Design a plain bearing for the idler wheel of a small tracked robot, two to a wheel, one pressed in from each face.

The wheel is aluminium, 8 mm wide, with a bore of 8 H7. It turns on a fixed stainless axle 3.95 mm across, at up to 185 rpm. A nylon washer 9 mm across stands 2 mm from the wheel's inner face, and a retaining clip 7 mm across stands 2 mm from the outer face. The bearings must keep the wheel in place between these two and still let it turn freely.

The track pulls the wheel with 14 N, and a hand leaning on the robot can add 50 N at right angles to that. Nobody will oil it. The room is dry but dusty. 4,000 a year.

The load is small, 52 N over two bearings, but the bush runs dry against stainless steel, so I use phosphor bronze. The pressure is 26 / (4 x 4.7) = 1.4 MPa and the rubbing speed 39 mm/s, both low for bronze.

The seat is 8.03 mm across, for a press fit in the 8 H7 bore, and 3.5 mm long, so two bushes leave a 1 mm gap inside the wheel. The bore is 4 H7, which runs on the 3.95 mm axle.

A flange 10 mm across covers both washer and clip. It is 1.8 mm thick, which leaves 0.2 mm of play on each side in the 2 mm available.

Seat and bore are turned and reamed in one chucking, so they run true to each other, and the flange is faced in a second. Small chamfers lead the bush into the wheel and the axle into the bush.

The model, in build123d:

```python
"""Bush."""

from build123d import *

EDGE_BREAK = 0.3
BORE = 4
BUSH_D, BUSH_L, FLANGE_D, FLANGE_T = 8.03, 3.5, 10, 1.8  # pressed into the wheel
BUSH_PROFILE = [(BUSH_D / 2 - EDGE_BREAK, BUSH_L), (BUSH_D / 2, BUSH_L - EDGE_BREAK), (BUSH_D / 2, 0), (FLANGE_D / 2, 0), (FLANGE_D / 2, -FLANGE_T)]


def bored(profile, bore):
    """Closes an outer profile with a bore that has a lead-in at each end."""
    top, bottom = profile[0][1], profile[-1][1]
    return [*profile, (bore / 2 + EDGE_BREAK, bottom), (bore / 2, bottom + EDGE_BREAK), (bore / 2, top - EDGE_BREAK), (bore / 2 + EDGE_BREAK, top)]


profile = bored(BUSH_PROFILE, BORE)

with BuildPart() as piece:
    with BuildSketch(Plane.XZ):
        Polygon(*profile, align=None)
    revolve(axis=Axis.Z)

result = piece.part
```
